On one arm of a spraying drone, a satellite antenna with a compass stands on a thin mast above the hinge. One part has to close the hinge's socket on the arm and hold the mast.

Measured from the arm's axis:

- The socket is 40 mm outside and 35.1 mm inside, round a 35 mm arm end, with a slit 2.4 mm wide along its underside.
- The mast is a 5 mm round rod, upright, whose lower end lies 24 mm above the axis.
- The antenna weighs 40 g, with its middle about 103 mm above the axis. A hard landing loads it at three times its weight.
- A locking sleeve with a 40.4 mm lip bore slides along the socket and must stop against the part.
- Along the arm, 10 mm is free.
- Used outdoors in spray drift; 300 a year.

Both jobs sit on the same 10 mm of socket, so I make them one piece: a slit clamp ring with a post on top. It is milled from 6061 and anodised.

The ring is 40 mm inside, 44 outside and 9 wide. Its lug and 1.5 mm slit point down, over the socket's own slit, and one M3 screw closes them. The 2 mm wall also stops the sleeve.

The post stands opposite the lug, where closing the ring hardly moves it, so the mast stays upright. It is 10 by 9 mm and ends 36 mm above the axis. A 5.1 mm blind hole, 12 mm deep, takes the mast with room for adhesive, and leaves at least 1.9 mm of wall. In a hard landing the antenna pushes with 0.04 × 9.81 × 3 = 1.2 N; 67 mm above the post that is only 0.08 N m. Fillets of 2.5 mm join post and lug to the ring.

The model, in CadQuery:

```python
"""Mast collar."""

import math
import cadquery as cq

CLEAR = {3: 3.4, 4: 4.5, 5: 5.5}
SOCKET_D = 40
COLLAR_D, COLLAR_W, COLLAR_SLIT, LUG_HALF, LUG_SCREW, LUG_END, LUG_BLEND = 44, 9, 1.5, 6, 4.4, 8, 2.5  # the lug's sizes count from the ring
COLLAR_BAND, COLLAR_BAND_DEPTH, COLLAR_BAND_RUN_OUT, COLLAR_BAND_END = 5, 0.5, 10, 34  # the sunken band between its two rims ends so many degrees short of a lug
MAST_HOLE = 5.1
MAST_FOOT = 36
MAST_SEAT = 24


def slit_ring(bore, outside, width, arm):
    """A clamp ring about z with its screw lug toward -y; arm is a solid that is joined to it."""
    r = outside / 2
    lug = (
        cq.Workplane("XY", origin=(0, -r - LUG_END, 0))
        .box(2 * LUG_HALF, r + LUG_END, width, centered=(True, False, False))
        .edges("|Z")
        .fillet(1)
    )
    clamp = cq.Workplane("XY").circle(r).extrude(width).union(lug).union(arm)
    clamp = (
        clamp.edges("|Z")
        .filter(lambda e: abs(math.hypot(e.Center().x, e.Center().y) - r) < 0.01 and abs(e.Center().y) > 0.01)
        .fillet(LUG_BLEND)
    )
    slit = cq.Workplane("XY").center(0, -outside / 2).rect(COLLAR_SLIT, outside).extrude(width)
    screw = cq.Workplane("YZ", origin=(0, -r - LUG_SCREW, width / 2))
    return (
        clamp.cut(cq.Workplane("XY").circle(bore / 2).extrude(width))
        .cut(slit)
        .cut(screw.circle(CLEAR[3] / 2).extrude(LUG_HALF))
        .cut(screw.circle(3 / 2).extrude(-LUG_HALF))
    )


COLLAR_BAND_R = COLLAR_D / 2 - COLLAR_BAND_DEPTH + COLLAR_BAND_RUN_OUT
MAST_BANDS = [(COLLAR_BAND_END - 90, 90 - COLLAR_BAND_END), (90 + COLLAR_BAND_END, 270 - COLLAR_BAND_END)]


def polar(r, angle):
    return r * math.cos(math.radians(angle)), r * math.sin(math.radians(angle))


def band(start, end):
    """An arc slot with round ends, to be cut from the collar."""
    inner, outer = COLLAR_BAND_R - COLLAR_BAND_RUN_OUT, COLLAR_BAND_R + COLLAR_BAND_RUN_OUT
    middle = (start + end) / 2
    return (
        cq.Workplane("XY", origin=(0, 0, (COLLAR_W - COLLAR_BAND) / 2))
        .moveTo(*polar(outer, start))
        .threePointArc(polar(outer, middle), polar(outer, end))
        .tangentArcPoint(polar(inner, end), relative=False)
        .threePointArc(polar(inner, middle), polar(inner, start))
        .tangentArcPoint(polar(outer, start), relative=False)
        .close()
        .extrude(COLLAR_BAND)
    )


def make_mast_collar():
    post = (
        cq.Workplane("XY")
        .box(COLLAR_W + 1, MAST_FOOT, COLLAR_W, centered=(True, False, False))
        .edges("|Z")
        .fillet(1)
    )
    collar = slit_ring(SOCKET_D, COLLAR_D, COLLAR_W, post)
    for start, end in MAST_BANDS:
        collar = collar.cut(band(start, end))
    mast_hole = (
        cq.Workplane("XZ", origin=(0, MAST_FOOT, COLLAR_W / 2))
        .circle(MAST_HOLE / 2)
        .extrude(MAST_FOOT - MAST_SEAT)
    )
    return collar.cut(mast_hole)


result = make_mast_collar()
```
